Three AAA cells lie side by side, alternating, in the battery bay of a bath toy. At each end of the bay a plate has to join the plus of one cell to the minus of the next. That makes two per toy, 200,000 a year, and I want one part for both ends.

Measure from the middle cell's axis and the bay's roof. The two cells stand at 0 and -11.6 mm across, 5.6 mm below the roof. A coil spring, 4.2 mm across, sits on the plate for the minus cell, which is the middle one at one end and the outer one at the other. It presses with about 5 N.

The plate slides up into a 0.6 mm slot against the end wall. Guides overlap it beyond -15.8 and +4.2 mm, and a divider begins at +5.25. Ledges stop it 0.8 mm under the roof, and a dab of glue then holds it there. The bay's upright corner, rounded by 1 mm, starts at -16.2. The cover's seal reaches up to 9.2 mm below the roof. Current is 0.25 A, or 0.64 A at stall. Damp air is likely.

A flat plate is enough, because the coil spring supplies all the travel. I blank it from hard 301 stainless strip, 0.5 mm thick, which slides in the 0.6 mm slot and stays flat under 5 N. Nickel plating after tumbling lowers the contact resistance that bare stainless would have.

The plate runs from -16.3 to +5 mm. That puts 0.5 mm behind the outer guide and 0.8 mm behind the inner one, leaves 0.25 mm to the divider, and only just touches the start of the rounded corner. It reaches from 0.8 to 9 mm below the roof: the top edge stops against the ledges, and the bottom edge stays above the seal.

Both cell positions have plain metal all round, so the spring can be welded at either one and a single blank serves both ends. The upper corners have 0.3 mm radii, which lead the plate into its slot. With no bends or holes, one stroke makes it.

The model, in build123d:

```python
"""Bridge contact."""

from build123d import *

BAY_WALL = 1.6
BAY_COVE = BAY_WALL / 2
CONTACT_T = 0.5
CONTACT_H = 9
CONTACT_HALF = 5
TAB_X = 15
TAB_W = 2.6
TAB_EYE_D = 0.9
CONTACT_EDGE = TAB_X + TAB_W / 2
BRIDGE_OUTLINE = ((-CONTACT_EDGE, -CONTACT_H, 1), (CONTACT_HALF, -CONTACT_H, 1), (CONTACT_HALF, -BAY_COVE, 0.3), (-CONTACT_EDGE, -BAY_COVE, 0.3))


def contact(outline, *eyes):
    with BuildPart() as plate:
        with BuildSketch() as flat:
            Polygon(*((x, y) for x, y, _ in outline), align=None)
            for x, y, radius in outline:
                fillet(flat.vertices().sort_by_distance((x, y, 0))[0], radius)
            for eye in eyes:
                with Locations(eye):
                    Circle(TAB_EYE_D / 2, mode=Mode.SUBTRACT)
        extrude(amount=CONTACT_T)
    return plate.part


result = contact(BRIDGE_OUTLINE)
```
